This part is the deck of a fixed cabinet shelf and also its fixing to the cabinet. Positions are from the deck's centre.

- Carries 981 N, evenly spread, on a flat top for bases of 430 × 400 mm.
- Hangs between upright faces 485 mm apart on four M6 screws, 245 N each, 150 to 200 mm fore and aft of centre. Washers are 18 mm.
- Goes in tilted about its fore-and-aft axis, then turns level between those faces.
- Underneath, three ribs of 1.5 mm mild steel run side to side, centred at 0 and ±158 mm. Each is 470 mm long and 12.5 mm high; its flat feet lie 32 to 43.5 mm either side of its centreline. Their crowns let air through.
- At most 500 mm deep, 20 mm below the top face and 3.5 kg.
- Open area: 90 cm² or more.
- Takes an M4 earth lug.
- Front and rear edges safe for hands; damp stores.
- 3,000 a year.

One folded sheet can be deck, fixing and edge beams together. I use 1.5 mm DC01, the same gauge as the ribs, so they spot weld well. It is turret punched, bent on a brake and powder coated after welding.

The sides fold up 35 mm, beside the equipment, so they cost no height below. Width is 483.5 mm: the coated diagonal is then 484.7 mm and just turns between the uprights. Slots of 72 × 7 mm let the screws sit 139 to 205 mm from centre. A 5 mm hole beside each slot clears an M4 screw; one serves the earth lug. Powder coat insulates, so a 14 mm pad round that hole, on the flange's inner face, is masked before coating, and the lug is clamped there with a toothed washer.

Front and rear lips fold down, to 14.8 mm below the top face, with 8 mm returns that hide the cut edge. Notches of 4 mm relieve the corners where bends meet.

Thirty-five vents of 50 × 6.5 mm open 111 cm². Their five rows lie on the rib centrelines and midway between, at least 13 mm clear of the feet.

CAD program (FreeCAD, mm):

```python
"""Tray, drawn upside down: the deck's top face looks towards -Z, at z = 33.5, and the side flanges end at z = 0."""

import FreeCAD as App
import Part
from FreeCAD import Vector

BAY, DEPTH, HEIGHT = 485, 450, 48.3     # along y (between the uprights), x and z
PLAY = 1.5                              # room for the coated section's diagonal as the shelf is tilted in
WIDTH = BAY - PLAY
T = 1.5                                 # sheet, tray and ribs alike
R = T                                   # inside radius of all bends
FLANGE_H = 35
CLIP = 6                                # clipped free corners
RELIEF = 4                              # corner notch, from the outer faces
SLOT_L, SLOT_W = 72, 7                  # ISO 273 coarse clearance for M6 screws in cage nuts
SLOT_PITCH, SLOT_Z = 344, 13
HOLE_D, HOLE_PITCH = 5, 252
LIP_L = WIDTH - 2 * RELIEF
RETURN, MITRE = 8, 4.5                  # a longer return would hit the gooseneck punch
VENT_L, VENT_W, VENT_ANGLE = 50, 6.5, 45
ROWS, ROW_PITCH = 5, 79
COLUMNS, COLUMN_PITCH = 7, 60

x, y = DEPTH / 2, WIDTH / 2


def edges_at(shape, centres):
    """Edges whose midpoints are among the given centres."""
    return [
        e for e in shape.Edges
        if any(e.CenterOfMass.distanceToPoint(c) < 1e-5 for c in centres)
    ]


def make_slot(length, width, height):
    """Slot along X, centred on the origin and extruded upwards."""
    r = width / 2
    a = length / 2 - r
    outline = [
        Part.LineSegment(Vector(-a, -r, 0), Vector(a, -r, 0)),
        Part.Arc(Vector(a, -r, 0), Vector(a + r, 0, 0), Vector(a, r, 0)),
        Part.LineSegment(Vector(a, r, 0), Vector(-a, r, 0)),
        Part.Arc(Vector(-a, r, 0), Vector(-a - r, 0, 0), Vector(-a, -r, 0)),
    ]
    wire = Part.Wire([g.toShape() for g in outline])
    return Part.Face(wire).extrude(Vector(0, 0, height))


# Deck and side flanges
inside = Part.makeBox(DEPTH, WIDTH - 2 * T, FLANGE_H - T, Vector(-x, -y + T, 0))
inside = inside.makeFillet(R, edges_at(inside, [Vector(0, side * (y - T), FLANGE_H - T) for side in (-1, 1)]))
tray = Part.makeBox(DEPTH, WIDTH, FLANGE_H, Vector(-x, -y, 0))
tray = tray.makeFillet(R + T, edges_at(tray, [Vector(0, side * y, FLANGE_H) for side in (-1, 1)]))
tray = tray.cut(inside)
corners = [Vector(end, side * (y - T / 2), 0) for end in (-x, x) for side in (-1, 1)]
tray = tray.makeChamfer(CLIP, edges_at(tray, corners))

# Corner reliefs
reliefs = [
    Part.makeBox(2 * RELIEF, WIDTH, 2 * RELIEF, Vector(end - RELIEF, -y, FLANGE_H - RELIEF))
    for end in (-x, x)
]
tray = tray.cut(reliefs)

# Lips, with mitred returns
section = [
    (x - RELIEF, FLANGE_H - T),
    (x, FLANGE_H - T),
    (x, HEIGHT),
    (x - RETURN, HEIGHT),
    (x - RETURN, HEIGHT - T),
    (x - T, HEIGHT - T),
    (x - T, FLANGE_H),
    (x - RELIEF, FLANGE_H),
]
points = [Vector(px, -LIP_L / 2, pz) for px, pz in section]
lip = Part.Face(Part.makePolygon(points + points[:1])).extrude(Vector(0, LIP_L, 0))
lip = lip.makeFillet(R + T, edges_at(lip, [Vector(x, 0, FLANGE_H - T), Vector(x, 0, HEIGHT)]))
lip = lip.makeFillet(R, edges_at(lip, [Vector(x - T, 0, FLANGE_H), Vector(x - T, 0, HEIGHT - T)]))
corners = [Vector(x - RETURN, side * LIP_L / 2, HEIGHT - T / 2) for side in (-1, 1)]
lip = lip.makeChamfer(MITRE, edges_at(lip, corners))
tray = tray.fuse([lip, lip.mirror(Vector(0, 0, 0), Vector(1, 0, 0))]).removeSplitter()

# Mounting slots and the holes beside them
slot = make_slot(SLOT_L, SLOT_W, WIDTH).rotated(Vector(0, 0, 0), Vector(1, 0, 0), 90)
slots = [slot.translated(Vector(side * SLOT_PITCH / 2, y, SLOT_Z)) for side in (-1, 1)]
holes = [
    Part.makeCylinder(HOLE_D / 2, WIDTH, Vector(side * HOLE_PITCH / 2, -y, SLOT_Z), Vector(0, 1, 0))
    for side in (-1, 1)
]
tray = tray.cut(slots + holes)

# Vents
vent = make_slot(VENT_L, VENT_W, T).rotated(Vector(0, 0, 0), Vector(0, 0, 1), VENT_ANGLE)
vents = [
    vent.translated(Vector(
        (i - (ROWS - 1) / 2) * ROW_PITCH,
        (j - (COLUMNS - 1) / 2) * COLUMN_PITCH,
        FLANGE_H - T,
    ))
    for i in range(ROWS)
    for j in range(COLUMNS)
]
result = tray.cut(vents)
Part.show(result)
```
